Circuit boards ride on two narrow belts between a pair of upright rails. The pair also travels sideways to carry a board from one lane to another. Design the rail; it is used facing either way.

Heights are from the belts' top, lengths from midway between the guides:
- Two flanged ball bushings, 32 mm across, 70 mm left and right, 85 mm down; their M5 screws lie 21.5 mm to either side.
- Belt idlers on M4 studs at −298 and +126, 9 mm down.
- A driven pulley in a 19 mm bearing at +120, 34 mm down.
- A steel lip on top, 5 mm above the belts.
- An M8 board sensor at +34, 19 mm down.
- A drive clamp at −22 or +22, by facing, with two M4 screws 10 mm apart, 107 mm down. It pulls with 36 N.
- Free space: −313 to +140, and 118 mm down.
- Half a 2 kg board, at the far end.
- 1,200 a year.

Loads are light: 10 N at −298 is 2.3 N m at the nearer bushing. What counts is that belts, pulley and bushings sit square on one flat face. So the rail is a single 8 mm plate of 6061, milled from ground stock on a vacuum table with its bores in the same set-up.

Its outline is 444 mm long. It is 120 mm deep round the bushings, ending 3 mm above the obstacle below, and tapers to 35 mm at the far end, where the bending fades. That keeps it near 0.9 kg for the sideways moves.

Every hole in the face goes right through, and the clamp's pair is repeated at −22 and +22. The same rail can then face forwards or backwards, which replaces two handed versions. The bores for the bushings and the pulley's bearing have a 0.5 mm lead-in at both mouths, because with one on a single face a rail turned the other way would take them from the sharp side. A back-chamfer cutter reaches the lower mouths through the bores, so they need no second set-up. Four M3 threads in the top edge hold the lip, and two in the face hold a strip that supports the belt.

The model, in FreeCAD:

```python
"""Shuttle rail."""

import FreeCAD as App
import Part
from FreeCAD import Vector

CENTRE = [(0, 0)]
SIDES = (-1, 1)


def both(points):
    """The points and their mirror images, left and right."""
    return [(side * u, v) for u, v in points for side in SIDES]


def row(count, pitch, middle=0):
    return [middle + pitch * (k - (count - 1) / 2) for k in range(count)]


def pair(du, dv, middles=CENTRE):
    """Two opposite points about each middle."""
    return [(u + side * du, v + side * dv) for u, v in middles for side in SIDES]


CLEAR = {2: 2.4, 3: 3.4, 4: 4.5, 5: 5.5, 6: 6.6, 8: 9, 10: 11}
LEAD_IN = 0.5
RAIL = 8
RAIL_TOP = 5
SHUTTLE_ENDS = (-308, 136)
IDLER_IN = 10
IDLER_Z = -9
HEX_IN = 16
HEX_Z = -34
HEX_RING_D = 19
EDGE_BELT = (4, 1)
RUNNER = (8, 4)
GUIDE_Z = -85
SHUTTLE_GUIDES = row(2, 140)
BUSH_D = 32
BUSH_SCREWS = pair(21.5, 0)
SENSOR_AT, SENSOR_THREAD = (120, -19), 8
END_PLATE_X = (-100, 136)
SHUTTLE_LOW = -115
CLAMP_X = 22
CLAMP_SCREWS = pair(5, 0, [(0, -107)])


def point(axis, level, u=0, v=0):
    """Across X a sketch is drawn in (y, z), across Y in (x, z), across Z in (x, y)."""
    return Vector(*{"X": (level, u, v), "Y": (u, level, v), "Z": (u, v, level)}[axis])


def discs(d, points, axis, start, end):
    return [Part.makeCylinder(d / 2, abs(end - start), point(axis, start, u, v), point(axis, end - start)) for u, v in points]


def tap(d, points, axis, start, end):
    """Tapped holes, at the major diameter."""
    return discs(d, points, axis, start, end)


def seat(d, points, axis, mouth, floor):
    """Through bores of H7 with a lead-in at both mouths, as the rail is used facing either way."""
    inward = LEAD_IN if floor > mouth else -LEAD_IN
    bores = []
    for (u, v), bore in zip(points, discs(d, points, axis, mouth + inward, floor - inward)):
        lead_ins = [
            Part.makeCone(d / 2 + LEAD_IN, d / 2, LEAD_IN, point(axis, level, u, v), point(axis, way))
            for level, way in ((mouth, inward), (floor, -inward))
        ]
        bores.append(bore.multiFuse(lead_ins))
    return bores


def idlers(ends):
    return [(ends[0] + IDLER_IN, IDLER_Z), (ends[1] - IDLER_IN, IDLER_Z)]


def hex_at(ends):
    return ends[1] - HEX_IN, HEX_Z


def sensor_at(ends):
    return sum(ends) / 2 + SENSOR_AT[0], SENSOR_AT[1]


def lip_screws(ends):
    return row(4, (ends[1] - ends[0] - 50) / 3, sum(ends) / 2)


def runner_screws(ends):
    return [(x, -EDGE_BELT[1] - RUNNER[0] / 2) for x in row(2, ends[1] - ends[0] - 150, sum(ends) / 2)]


def rail_holes(ends):
    """Holes for the idlers, the driven pulley, the strip under the belt, the lip and the board sensor."""
    return (
        tap(4, idlers(ends), "Y", 0, -RAIL)
        + seat(HEX_RING_D, [hex_at(ends)], "Y", 0, -RAIL)
        + tap(3, runner_screws(ends), "Y", 0, -RAIL)
        + tap(3, [(x, -RAIL / 2) for x in lip_screws(ends)], "Z", RAIL_TOP, RAIL_TOP - 8)
        + tap(SENSOR_THREAD, [sensor_at(ends)], "Y", 0, -RAIL)
    )


def bush_holes(guides):
    return (
        seat(BUSH_D, [(x, GUIDE_Z) for x in guides], "Y", 0, -RAIL)
        + tap(5, [(x + u, GUIDE_Z) for x in guides for u, _ in BUSH_SCREWS], "Y", 0, -RAIL)
    )


left, right = SHUTTLE_ENDS
corners = [(left, RAIL_TOP), (left, -30), (END_PLATE_X[0], SHUTTLE_LOW), (100, SHUTTLE_LOW), (right, -60), (right, RAIL_TOP)]
outline = Part.makePolygon([point("Y", 0, x, z) for x, z in corners + corners[:1]])
part = Part.Face(outline).extrude(Vector(0, -RAIL, 0))
part = part.cut(rail_holes(SHUTTLE_ENDS))
part = part.cut(bush_holes(SHUTTLE_GUIDES))
part = part.cut(discs(CLEAR[4], both([(CLAMP_X + u, z) for u, z in CLAMP_SCREWS]), "Y", 0, -RAIL))

result = part.removeSplitter()
Part.show(result)
```
